When a small quadcopter backs into a low edge, something cheap should meet it before the body does. That is this part's job; 150 a year.
- Datum: the lower plate's upper face, on the line between the two rear posts.
- The posts are 3.5 mm thick, at x ±14, and 21 mm tall. An antenna holder already takes their top 9.6 mm.
- One M2 screw comes up through the plate at the datum, 3.5 mm long above it.
- A video unit ends 5.7 mm ahead of the posts.
- The part should reach at least 15 mm behind the posts, over the body's width of about 35 mm.
- Load: 20 N forward, at the middle of its rear edge.
- It should weigh next to nothing.

A solid block would only add weight, so this is an open frame: 35.5 mm wide, 17.5 mm long and 6.5 mm high, with walls of about 2 mm, sloping down 9° to the rear. I print it in PA12 powder; the slope and the sleeves would complicate a mould for 150 pieces.

The rear wall spans 31.5 mm. With 20 N at its middle, and no help from the corners, it sees 20 x 31.5 / 4 = 158 N mm on 4.3 mm³. That is 36 MPa, below the roughly 48 MPa that printed PA12 bears.

Two sleeves with 3.8 mm bores slip over the posts and carry the push into them. They end at 11.1 mm, which leaves 0.3 mm under the antenna holder. A 3.2 mm square bar joins them. In its middle a 6 mm boss stands on the plate and holds a heat-set insert, so one screw is enough: the posts already stop the frame from turning.

The model, in FreeCAD:

```python
"""Tail bracket. An open bumper frame on the rear posts, screwed to the lower plate; z = 0 there, y = 0 at the posts."""

import math

import FreeCAD as App
import Part
from FreeCAD import Vector

BODY_H = 21  # between the plates
INSERT_HOLE = 3
POST_D = 3.5
PRINT_PLAY = 0.3
POST_BORE = POST_D + PRINT_PLAY  # in the printed pieces
POST_X = 14
SLEEVE_D = 6
MAST_HOLDER_H = 9.6
CROSS_BAR_T = 3.2
TAIL_GAP, TAIL_W, TAIL_L, TAIL_H, TAIL_WALL, TAIL_DROOP = 2, 35.5, 17.5, 6.5, 2, 9
TAIL_BOSS_H = 5.2


def both_sides(half):
    """A whole outline from its +x half."""
    return half + [(-x, y, r) for x, y, r in reversed(half) if x]


def rounded(corners):
    """A face from corners (x, y, radius)."""
    points = [Vector(x, y, 0) for x, y, _ in corners]
    arcs = []  # start, middle and end of each corner
    for i, (x, y, radius) in enumerate(corners):
        p = points[i]
        if not radius:
            arcs.append((p, p, p))
            continue
        a = (points[i - 1] - p).normalize()
        b = (points[(i + 1) % len(points)] - p).normalize()
        half_angle = a.getAngle(b) / 2
        setback = radius / math.tan(half_angle)
        middle = p + (a + b).normalize() * (radius / math.sin(half_angle) - radius)
        arcs.append((p + a * setback, middle, p + b * setback))
    edges = []
    for i, (start, middle, end) in enumerate(arcs):
        edges.append(Part.LineSegment(arcs[i - 1][2], start).toShape())
        if corners[i][2]:
            edges.append(Part.Arc(start, middle, end).toShape())
    return Part.Face(Part.Wire(edges))


top = BODY_H - MAST_HOLDER_H - PRINT_PLAY

sleeves = [
    Part.makeCylinder(SLEEVE_D / 2 + 0.1, top - TAIL_GAP, Vector(x, 0, TAIL_GAP))
    for x in (-POST_X, POST_X)
]
cross_bar = Part.makeBox(
    2 * POST_X, CROSS_BAR_T, CROSS_BAR_T, Vector(-POST_X, -CROSS_BAR_T / 2, TAIL_GAP)
)
boss = Part.makeCylinder(SLEEVE_D / 2, TAIL_BOSS_H)

outer = rounded(both_sides([(POST_X + 2.4, 0.5, 0), (TAIL_W / 2, TAIL_L, 1)]))
inner = rounded(both_sides([(POST_X - 2.4, 0, 0), (POST_X + 2.6 - TAIL_WALL, 4, 0), (TAIL_W / 2 - TAIL_WALL, TAIL_L - TAIL_WALL, 1)]))
down = Vector(0, 0, -TAIL_H)
frame = outer.extrude(down).cut(inner.extrude(down))
frame.Placement = App.Placement(
    Vector(0, 0, top - 0.3), App.Rotation(Vector(1, 0, 0), -TAIL_DROOP)
)

bracket = cross_bar.multiFuse(sleeves + [boss, frame]).removeSplitter()

holes = [Part.makeCylinder(INSERT_HOLE / 2, top + 2, Vector(0, 0, -1))]
for x in (-POST_X, POST_X):
    holes.append(Part.makeCylinder(POST_BORE / 2, top + 2, Vector(x, 0, -1)))
for hole in holes:
    bracket = bracket.cut(hole)

result = bracket.removeSplitter()
Part.show(result)
```
